The lens unit of a sewer camera tilts between two aluminium prongs, and each prong needs a liner that carries the pivot's bearing and seals it. Distances run outward from the camera's middle. The prong lies from 28 to 35 mm and has a 31 mm bore; its inner side is open to sewage and grit, its outer side to dry gas, with up to 0.5 bar between them. The hollow pivot is 17 mm in diameter, with an O-ring of 1.5 mm cord at 32.8 mm. It also takes a 17 x 23 x 3 lip seal and a 17 x 26 x 5 ball bearing, whose inner face is at 34.5 mm. A gear turns over the liner's outer end, with a 34 mm recess that is closed at 40 mm. A knock on the lens may put 470 N on one pivot. Quantity: 300 a year.

Seal, O-ring and bearing need 11.5 mm between them and the prong is only 7 mm thick, so the liner stands out on the dry side. Its head, 33 mm across, ends at 39.5 mm, which leaves 0.5 mm all round under the gear.

From the sewage side come the 23 mm lip seal pocket, then a 17.1 mm land for the pivot's O-ring, then the bearing. The lip seal keeps grit off the O-ring, which holds the gas. A short cone leads the O-ring into the land as the pivot enters from outside.

303 stainless gives that land a surface that resists sewage better than worn aluminium would. Bearing seat and land are turned in one chucking, held on the spigot, so the O-ring is squeezed evenly.

The spigot is 0.03 mm over the bore and is pressed in. An O-ring of its own seals it, placed where the wall is thick.

CAD program (build123d, mm):

```python
"""Tilt bush. Stainless liner of a prong. From the water inward it holds a 17 x 23 x 3 seal that keeps grit out, the land for the trunnion's O-ring, and a 6803 bearing."""

from build123d import *

BEARING = {6002: (15, 32, 9), 6001: (12, 28, 8), 6802: (15, 24, 5), 6803: (17, 26, 5), 6903: (17, 30, 7), 694: (4, 11, 4), 7901: (12, 24, 6), 708: (8, 22, 7)}
GROOVE = {1.5: (2, 1.15), 2: (2.6, 1.5)}  # O-ring cord: groove width and depth
TIGHT, PRESS = 0.01, 0.03  # what an m5 journal is over size; interference of a pressed pin, bush or needle cup
SEAT = {number: sizes[1] - TIGHT for number, sizes in BEARING.items()}  # M7 bores for the outer rings; the bearings have C3 play, as both rings sit tight
SHAFT_D = 17
PRONG_Y = 28
FRAME_Y = 35
TILT_BEARING = 34.5
TILT_BUSH = 31
TILT_BUSH_HEAD = 33
TILT_BUSH_RING = 32.5
TILT_SEAL = (17, 23, 3)


def turn(*corners):
    """Revolves a section about z. A corner is (diameter, z) or (diameter, z, chamfer)."""
    spots, outline = [Vector(c[0] / 2, c[1]) for c in corners], []
    for k, (corner, spot) in enumerate(zip(corners, spots)):
        neighbours = (spots[k - 1], spots[(k + 1) % len(spots)])
        outline += [spot + (n - spot).normalized() * corner[2] for n in neighbours] if len(corner) > 2 else [spot]
    with BuildSketch(Plane.XZ) as section:
        Polygon(*outline, align=None)
    revolve(section.sketch, Axis.Z)


def ring_groove(d, middle, depth=GROOVE[1.5][1]):
    """Corners of the groove for a 1.5 cord in a spigot of diameter d, in the order of rising z."""
    width, root = GROOVE[1.5][0], round(d) - 2 * depth
    return (d, middle - width / 2), (root, middle - width / 2), (root, middle + width / 2), (d, middle + width / 2)


spigot, seat, land, (_, seal, width), end = TILT_BUSH + PRESS, SEAT[6803], SHAFT_D + 0.1, TILT_SEAL, TILT_BEARING + BEARING[6803][2]
with BuildPart() as bush:
    turn((seal, PRONG_Y, 0.3), (spigot, PRONG_Y, 0.6), *ring_groove(spigot, TILT_BUSH_RING), (spigot, FRAME_Y), (TILT_BUSH_HEAD, FRAME_Y), (TILT_BUSH_HEAD, end, 0.3),
         (seat, end, 0.3), (seat, TILT_BEARING), (22, TILT_BEARING), (22, TILT_BEARING - 0.2), (land + 0.8, TILT_BEARING - 0.2), (land, TILT_BEARING - 1), (land, PRONG_Y + width),
         (seal, PRONG_Y + width))

result = bush.part
```
